Design the finger for one jaw of a parallel air gripper that lifts loose round or flat parts, 29 to 35 mm across.

Datum: x outward from the jaw slide's inner end, lengths from the slide's outer face.
- The slide is 32.5 mm long and 22.2 mm wide, and stands 3.8 mm out of the gripper body.
- It offers #10-32 threads at x = 5.3, 16 and 26.9 mm (the middle one only 5.3 mm deep) and a 3.18 mm dowel at x = 21.6 mm, standing out 3.5 mm.
- Closed, the slides' inner ends meet at the centre; open, each has moved out 6.35 mm. The slides must touch before the fingers do.
- Grip at least 60 mm out.
- Worst load: 354 N outward, when this finger meets the work first.
- Under grip, play lets the finger lean outward by about 0.1°, before any flex.
- Low mass matters, as it rides on a fast arm. 1,200 a year.

The finger is milled in one piece from 6061-T6 and anodised: light, and strong enough. If 354 N acts at the very end, the tip's root sees about 8.3 N m. Counting only the 6.3 mm of metal behind the groove, that is near 70 MPa.

The gripping face lies at x = 13.1 mm, which gives gaps from 26.2 to 38.7 mm. It leans in by 0.25° so that it comes parallel as play and flex are taken up. A groove 3.8 mm wide gives a round part two lines to rest on.

Lips 2.2 mm long straddle the slide, and the dowel fixes the position. Both outer threads are used. The inner screw goes straight in over a low step. The outer one enters through a side pocket, and its key reaches it through a hole in the shoulder. Reliefs in the pocket's corners leave its seat flat under the whole head.

The sides taper to 9.6 mm at the end, 70.6 mm out, as the bending moment falls.

CAD program (FreeCAD, mm):

```python
"""Finger. y = 0 is the slide's face."""

import math
import FreeCAD as App
import Part
from FreeCAD import Vector

UNF_10_CLEAR = 5.1
LEAD = 0.3  # lead-in on pin holes, pockets and lips
REAM_SHORT = 0.5  # a blind hole is drilled this much deeper than it is reamed
SLIDE_L = 32.5
THICK = 28.4
MID = THICK / 2
PIN_X = 16
DOWEL_DRILL = 3
DOWEL_SLIP = 3.21
SLIDE_THREADS, SLIDE_DOWEL_X = (5.3, PIN_X, 26.9), 21.6
FINGER_BACKSET = 0.1  # the slides meet first
LIP_H, CHANNEL_W = 2.2, 22.3
STEP_X, SEAT_L = 11.1, 10.4
TAPER_L, SHOULDER_L, FINGER_L, TIP_T = 19.7, 44.2, 70.6, 9.6
TIP_INNER, TIP_OUTER, TIP_FILLET = 13.1, 21.3, 3
NOSE_L, NOSE_DROP = 8, 2.7  # the tip's back curves in toward its end
VEE_DEPTH, VEE_RUNOUT = 1.9, 2.1  # 90 degree groove
TOE_IN = math.tan(math.radians(0.25))  # face and groove lean in, to make up for the guide's play and the finger's flex under grip
WELL_W, WELL_END, WELL_DEPTH, WELL_R, WELL_RELIEF_D = 11.1, 33.7, 10.5, 4, 4.2  # side pocket for the outer screw
WELL_SEAT_W, WELL_RELIEF_Y = 8.2, -SEAT_L - WELL_RELIEF_D / 2  # the corner reliefs cut into the side walls, and leave the seat flat under the whole head
FINGER_SCREWS, FINGER_DOWEL_DEPTH = (SLIDE_THREADS[0], SLIDE_THREADS[2]), 4.8
TO_Y = Vector(0, 1, 0)


def line(a, b):
    return Part.LineSegment(a, b).toShape()


def arc(a, b, c):
    """An arc from a through b to c."""
    return Part.Arc(a, b, c).toShape()


def hole(shape, x, d, depth, lead=0.0):
    """Cuts a hole down from the slide's face at x, with a lead-in of that depth."""
    place = Vector(x, 0, 0)
    shape = shape.cut(Part.makeCylinder(d / 2, depth, place, -TO_Y))
    if lead:
        shape = shape.cut(Part.makeCone(d / 2 + lead, d / 2, lead, place, -TO_Y))
    return shape


def reamed(shape, x, d, drill, depth):
    shape = hole(shape, x, drill, depth + REAM_SHORT)
    return hole(shape, x, d, depth, LEAD)


def finger_side():
    """One side of the finger's taper, as y, z from the lip to the tip."""
    return [(LIP_H, MID), (-TAPER_L, MID), (-FINGER_L, TIP_T / 2)]


def gripping_face(y):
    """Its x at y."""
    return TIP_INNER + TOE_IN * (y + SHOULDER_L)


# plan, with the fillet at the shoulder and the curved nose
outline = Part.makePolygon([Vector(x, y, 0) for x, y in [
    (TIP_OUTER - NOSE_DROP, -FINGER_L), (gripping_face(-FINGER_L), -FINGER_L), (TIP_INNER, -SHOULDER_L), (STEP_X, -SHOULDER_L), (STEP_X, -SEAT_L),
    (FINGER_BACKSET, -SEAT_L), (FINGER_BACKSET, LIP_H), (SLIDE_L, LIP_H), (SLIDE_L, -SHOULDER_L), (TIP_OUTER + TIP_FILLET, -SHOULDER_L)]])
fillet_mid = TIP_FILLET * (1 - math.sqrt(0.5))
fillet_end = Vector(TIP_OUTER, -SHOULDER_L - TIP_FILLET, 0)
nose_r = (NOSE_L ** 2 + NOSE_DROP ** 2) / (2 * NOSE_DROP)
nose_half = math.asin(NOSE_L / nose_r) / 2
nose_start = Vector(TIP_OUTER, NOSE_L - FINGER_L, 0)
nose_mid = nose_start + Vector(nose_r * (math.cos(nose_half) - 1), -nose_r * math.sin(nose_half), 0)
plan = Part.Wire(outline.Edges + [
    arc(Vector(TIP_OUTER + TIP_FILLET, -SHOULDER_L, 0), Vector(TIP_OUTER + fillet_mid, -SHOULDER_L - fillet_mid, 0), fillet_end),
    line(fillet_end, nose_start),
    arc(nose_start, nose_mid, Vector(TIP_OUTER - NOSE_DROP, -FINGER_L, 0)),
])
finger = Part.Face(plan).extrude(Vector(0, 0, THICK)).translated(Vector(0, 0, -MID))

# taper and channel, with a lead-in on the lips
side = finger_side()
channel = [(LIP_H, CHANNEL_W / 2 + LEAD), (LIP_H - LEAD, CHANNEL_W / 2), (0, CHANNEL_W / 2)]
half = channel[::-1] + side
points = [Vector(0, y, z) for y, z in half + [(y, -z) for y, z in half[::-1]]]
profile = Part.Face(Part.makePolygon(points + points[:1]))
finger = finger.common(profile.extrude(Vector(SLIDE_L, 0, 0)))

# V-groove along the gripping face
start = Vector(gripping_face(-SHOULDER_L - VEE_RUNOUT), -SHOULDER_L - VEE_RUNOUT, 0)
inward = Vector(1, -TOE_IN, 0).normalize()
along = Vector(-TOE_IN, -1, 0).normalize()
deep = inward * VEE_DEPTH
up = Vector(0, 0, VEE_DEPTH)
vee = Part.Face(Part.makePolygon([start - up, start + deep, start + up, start - deep, start - up]))
finger = finger.cut(vee.extrude(along * (FINGER_L - SHOULDER_L)))
runout = Part.Face(Part.makePolygon([start, start + deep, start - up, start]))
finger = finger.cut(runout.revolve(start, inward, 180))


# the outer screw goes in through the side, and its key through the shoulder
def on_side(y, z):
    return Vector(SLIDE_L, y, z)


wall, seat, relief_r = WELL_W / 2, WELL_SEAT_W / 2, WELL_RELIEF_D / 2
relief_start = WELL_RELIEF_Y - math.sqrt(relief_r ** 2 - (wall - seat) ** 2)
corner_mid = WELL_R * (1 - math.sqrt(0.5))
well = Part.Wire([
    line(on_side(WELL_R - WELL_END, wall), on_side(relief_start, wall)),
    arc(on_side(relief_start, wall), on_side(WELL_RELIEF_Y, seat + relief_r), on_side(-SEAT_L, seat)),
    line(on_side(-SEAT_L, seat), on_side(-SEAT_L, -seat)),
    arc(on_side(-SEAT_L, -seat), on_side(WELL_RELIEF_Y, -seat - relief_r), on_side(relief_start, -wall)),
    line(on_side(relief_start, -wall), on_side(WELL_R - WELL_END, -wall)),
    arc(on_side(WELL_R - WELL_END, -wall), on_side(corner_mid - WELL_END, corner_mid - wall), on_side(-WELL_END, WELL_R - wall)),
    line(on_side(-WELL_END, WELL_R - wall), on_side(-WELL_END, wall - WELL_R)),
    arc(on_side(-WELL_END, wall - WELL_R), on_side(corner_mid - WELL_END, wall - corner_mid), on_side(WELL_R - WELL_END, wall)),
])
finger = finger.cut(Part.Face(well).extrude(Vector(-WELL_DEPTH, 0, 0)))
for x, depth in zip(FINGER_SCREWS, (SEAT_L, SHOULDER_L)):
    finger = hole(finger, x, UNF_10_CLEAR, depth)
finger = reamed(finger, SLIDE_DOWEL_X, DOWEL_SLIP, DOWEL_DRILL, FINGER_DOWEL_DEPTH)

result = finger.removeSplitter()
Part.show(result)
```
